- Seals a motor's connector box to the flat top of its frame, against coolant spray and oil mist.
- Datum: centre of the box's four M3 screws, which stand on a 31.8 square; x forward.
- Box: a recess 1.2 deep and 39.6 wide, from x = -21.3 to 29.4 with its front bowed out by 1. Its rim stands on the frame.
- Frame: two 4 mm pins at (9.4, 15.2) and (-9.4, -15.2).
- A milled window 13 long and 21 wide, centred at x = -11.5, passes three 2.3 mm leads at y = 0 and ±6.8. Its edges must not chafe them.
- An earth terminal, 8 across, sits on bare metal at (1.9, -12), its barrel pointing toward +y and ending at y = 0.
- 12,000 a year.

Oil and coolant point to NBR, and a flat shape with no moulded lip can be cut from sheet in one stroke of a steel-rule die.

The sheet is 1.5 thick in a 1.2 recess. When the rim lands, the rubber is squeezed by 0.3, or 20 %, however hard the screws are tightened. The outline stays 0.4 inside the recess, so the rubber has somewhere to spread.

The same piece protects the leads. Its opening is 1.5 smaller than the window on every side, 10 x 18, so a soft lip covers the milled edge. The outer leads reach 8 from the middle and the opening 9, so they pass freely.

A second opening, 9.2 x 21.2, leaves the earth terminal and its barrel on bare metal. Holes of 3.4 pass the screws and 4.2 the pins, which also hold the gasket in place while the box goes on.

The part in build123d (millimetres):

```python
"""Box gasket."""

from math import cos, radians, sin
from build123d import *

WINDOW_AT, WINDOW_W, WINDOW_L, WINDOW_R = -88, 21, 13, 3.5  # way for the phase leads
EARTH_X = -12
LUG_REACH = 12
PIN_D = 4
PIN_PLAY = 0.2
KEY_ALONG = 9.4
KEY_ACROSS = 15.2
M3_HOLE = 3.4
BOX_W = 42
BOX_BACK = 22.5
BOX_FRONTS = (30.6, 29.7, 26.2)
BOX_BOW = 1
BOX_R = 2.5
BOX_RIM = 1.2
BOX_GASKET_T = 1.5
POWER_AT = -76.5
POWER_HOLES = 31.8
POWER_PINS = [(8.7, 180 - k * 360 / 7) for k in range(-1, 6)] + [(0, 0)]  # A to H


def polar(radius, angle):
    return radius * cos(radians(angle)), radius * sin(radians(angle))


def outline(corners, plane=Plane.XY):
    """A closed sketch through corners (u, v) or (u, v, fillet radius)."""
    with BuildSketch(plane) as shape:
        Polygon(*[corner[:2] for corner in corners], align=None)
        for radius in sorted({corner[2] for corner in corners if len(corner) == 3}):
            spots = [Vector(corner[:2]) for corner in corners if corner[2:] == (radius,)]
            fillet([v for v in shape.vertices() if any((Vector(v) - spot).length < 1e-4 for spot in spots)], radius)
    return shape.sketch


EARTH_AT = POWER_AT + polar(*POWER_PINS[3])[0]
KEYS = [(side * KEY_ALONG, side * KEY_ACROSS) for side in (-1, 1)]


def opening(x, half, low, high, radius):
    return [(x - half, low, radius), (x + half, low, radius), (x + half, high, radius), (x - half, high, radius)]


GASKET_INSET, GROMMET_LIP, LUG_ROOM = BOX_RIM + 0.4, 1.5, 4.6
GASKET_BACK, GASKET_FRONT, GASKET_HALF = GASKET_INSET - BOX_BACK, BOX_FRONTS[0] - GASKET_INSET, BOX_W / 2 - GASKET_INSET
GASKET_CORNERS = [(GASKET_BACK, -GASKET_HALF, BOX_R), (GASKET_FRONT, -GASKET_HALF, BOX_R), (GASKET_FRONT + BOX_BOW, 0, 200),
                  (GASKET_FRONT, GASKET_HALF, BOX_R), (GASKET_BACK, GASKET_HALF, BOX_R)]
GASKET_OPENINGS = [opening(WINDOW_AT - POWER_AT, WINDOW_L / 2 - GROMMET_LIP, GROMMET_LIP - WINDOW_W / 2, WINDOW_W / 2 - GROMMET_LIP, WINDOW_R - GROMMET_LIP),
                   opening(EARTH_AT - POWER_AT, LUG_ROOM, EARTH_X - LUG_ROOM, EARTH_X + LUG_REACH + LUG_ROOM, 4)]

with BuildPart() as gasket:
    with BuildSketch():
        add(outline(GASKET_CORNERS))
        add([outline(corners) for corners in GASKET_OPENINGS], mode=Mode.SUBTRACT)
        with GridLocations(POWER_HOLES, POWER_HOLES, 2, 2):
            Circle(M3_HOLE / 2, mode=Mode.SUBTRACT)
        with Locations(*KEYS):
            Circle((PIN_D + PIN_PLAY) / 2, mode=Mode.SUBTRACT)
    extrude(amount=BOX_GASKET_T)

result = gasket.part
```
